This is the upright shaft on which a robot's head turns, 45 degrees each way. Three cables of 5, 3 and 2.5 mm must pass up its middle.

Heights are from the lower face of the lower bearing:
- Two ball bearings, 30 x 42 x 7 mm, at 0 to 7 and 37 to 44, with a spacer between their inner rings.
- The housing has a throat of 38.5 mm from 44 to 50. A cover above it has a 46 mm hole.
- The head's yoke, a 3 mm plate, sits at 60. It has a 24 mm centring hole and four 3.4 mm holes on a 33 mm circle.
- A belt pulley with a 30 mm bore reaches from 0 down to -34. An 8 mm pin through its hub, from the front at -27, locks it to the shaft.

A 60 N shove acts 281 mm up. The belt drive gives up to 3 N m. Fifty a year.

Cables decide the form: a hollow shaft with a 20 mm bore, so they twist near the axis, where the turn hardly pulls them.

The shove bends it with 60 x (281 - 40.5) = 14.4 N m at the upper bearing. A 30 mm tube with that bore has a section modulus of 2,127 mm³, so the stress is 7 MPa. 6061 aluminium is ample, and it turns quickly from bar.

Both bearing seats are one 44 mm length at 30.01 mm, turned in one chucking with the bore. Below them the shaft is 0.03 mm under size, and the pulley slides on. A 34 mm shoulder rests on the upper ring and passes the throat.

Above the housing it widens to a 44 mm flange, which clears the cover's hole and takes four M3 threads, 6 mm deep. A spigot 2.5 mm high centres the yoke.

The pin's hole goes through the front wall only. At 3 N m the pin carries 3 / 0.015 = 200 N.

The part in CadQuery (millimetres):

```python
"""Spindle. z = 0 is its lower end, 36 below the lower face of the lower bearing; the heights among the constants are over the floor."""

import math
import cadquery as cq


def sin(degrees):
    return math.sin(math.radians(degrees))


def cos(degrees):
    return math.cos(math.radians(degrees))


def ring_of(d, count=4, first=45):
    return [(d / 2 * cos(first + 360 * k / count), d / 2 * sin(first + 360 * k / count)) for k in range(count)]


PITCH = {2: 0.4, 3: 0.5, 4: 0.7, 5: 0.8, 6: 1, 8: 1.25, 12: 1.75}
LEAD_IN = 0.5
GRIP, PRESS = 0.01, 0.02  # interference of a bearing's seat, and of the hole for a pin or bush
FRONT = "XZ"  # seen from ahead: y is the height
TOP_PLATE_Z = 1104
TOP_PLATE_T = 6
BEAM_Z = TOP_PLATE_Z + TOP_PLATE_T
BEAM_T = 6
BEAM_TOP = BEAM_Z + BEAM_T
NECK_PLATE_Z = BEAM_TOP + 100
NECK_PLATE_T = 4
HOUSING_Z = NECK_PLATE_Z + NECK_PLATE_T
HOUSING_HIGH = 50
HOUSING_LIP = 6
HOUSING_TOP = HOUSING_Z + HOUSING_HIGH
YOKE_SPIGOT = (24, 2.5)
YAW_BEARING = (30, 42, 7)
YAW_PULLEY_Z, YAW_HUB, SPINDLE_BORE, SPINDLE_LOW = 1200, 14, 20, 1184
YAW_PIN = (8, 45)
YAW_PIN_Z = YAW_PULLEY_Z - YAW_HUB / 2
YOKE_Z = 1280
YOKE_SCREWS = ring_of(33)


def turned(outside, inside=()):
    """The half section of a turned piece. Steps are (diameter, length) up from z = 0; every edge that stands out has a lead-in."""
    def wall(sizes, way):
        z, points = 0, []
        for k, (d, length) in enumerate(sizes):
            before, after = (sizes[i][0] if 0 <= i < len(sizes) else None for i in (k - 1, k + 1))
            edge = [LEAD_IN * (other is None or way * (d - other) > 3 * LEAD_IN) for other in (before, after)]
            points += [(d / 2 - way * edge[0], z), (d / 2, z + edge[0]), (d / 2, z + length - edge[1]), (d / 2 - way * edge[1], z + length)]
            z += length
        return list(dict.fromkeys(points))
    outer = wall(outside, 1)
    return outer, wall(inside, -1) if inside else [(0, 0), (0, outer[-1][1])]


def revolved(outside, inside=()):
    outer, inner = turned(outside, inside)
    return cq.Workplane("XZ").polyline(outer + inner[::-1]).close().revolve(360, (0, 0), (0, 1))


def tapped(size, deep, places):
    """Blind tapped holes down from those places; the drill goes three pitches further."""
    thread = places.circle(size / 2).extrude(-deep)
    drill = places.circle((size - PITCH[size]) / 2).extrude(-deep - 3 * PITCH[size])
    return thread.union(drill)


SLIP = 0.03  # off a shaft
SPINDLE = ([(YAW_BEARING[0] - SLIP, HOUSING_Z - SPINDLE_LOW), (YAW_BEARING[0] + GRIP, HOUSING_HIGH - HOUSING_LIP), (34, HOUSING_LIP + 1), (44, YOKE_Z - HOUSING_TOP - 1),
            (YOKE_SPIGOT[0] - SLIP, YOKE_SPIGOT[1])], [(SPINDLE_BORE, YOKE_Z + YOKE_SPIGOT[1] - SPINDLE_LOW)])

yoke_screws = cq.Workplane("XY", origin=(0, 0, YOKE_Z - SPINDLE_LOW)).pushPoints(YOKE_SCREWS)
yaw_pin = cq.Workplane(FRONT, origin=(0, 0, YAW_PIN_Z - SPINDLE_LOW)).circle((YAW_PIN[0] - PRESS) / 2).extrude(YAW_BEARING[0])

result = revolved(*SPINDLE).cut(tapped(3, 6, yoke_screws)).cut(yaw_pin)
```
